After its magnets are on, a motor rotor has to be balanced in two planes, one at each end of the core. The magnets and core cannot be drilled, so each end gets a piece that takes correction weights. That makes 40,000 a year.

Sizes from the shaft axis and the core's end face:
- steel shaft seat 36.04 mm across; the piece must stay tight on it when 100 °C warmer than at assembly
- magnets begin 73.7 mm across, and must be neither touched nor magnetically bridged
- the front bearing is 4 mm from the core's face
- the front piece lies against the core; the rear one lies against a shaft shoulder 39.5 mm across, which keeps it 4 mm off the core
- places for weights every 45°
- speed up to 3,000 rpm

Steel beside the magnet ends would bridge their flux, so the ring is brass C260. It is blanked and pierced in one die, then bored, because a punched edge is too rough for a press fit.

The bore is 35.95 mm, 0.09 mm tight on the shaft. Brass outgrows steel by about 8 × 10⁻⁶ × 36 × 100 = 0.03 mm, which leaves 0.06 mm hot. A 0.3 mm chamfer on one side leads it on.

At 73 mm outside it stays under the magnets. At 2.5 mm thick it leaves 1.5 mm to the bearing.

Eight 4 mm holes at radius 29 mm take the weights. A brass plug that fills one weighs 0.27 g and corrects about 8 g mm.

CAD program (build123d, mm):

```python
"""Balance ring. z = 0 is the face away from the core; the chamfered face, at z = 2.5, points to the core and goes on first."""

from build123d import *

EDGE = 0.3
POLES = 8
BALANCE_D = 73  # stays under the magnets
BALANCE_T = 2.5
BALANCE_BORE = 35.95  # 0.09 tight, of which hot brass loses 0.03
BALANCE_HOLE = (4, 29)


def outline(points, plane=Plane.XY):
    """A sketch through (x, y) or (x, y, corner radius)."""
    with BuildSketch(plane) as sketch:
        Polygon(*[p[:2] for p in points], align=None)
        for x, y, radius in (p for p in points if len(p) == 3):
            fillet(sketch.vertices().sort_by_distance((x, y, 0))[0], radius)
    return sketch.sketch


def section(points):
    """Half a round piece, through (radius, z)."""
    return outline(points, Plane.XZ)


with BuildPart() as ring:
    revolve(section([(BALANCE_BORE / 2, 0), (BALANCE_D / 2, 0), (BALANCE_D / 2, BALANCE_T), (BALANCE_BORE / 2 + EDGE, BALANCE_T), (BALANCE_BORE / 2, BALANCE_T - EDGE)]), Axis.Z)
    with PolarLocations(BALANCE_HOLE[1], POLES):
        Hole(BALANCE_HOLE[0] / 2)

result = ring.part
```
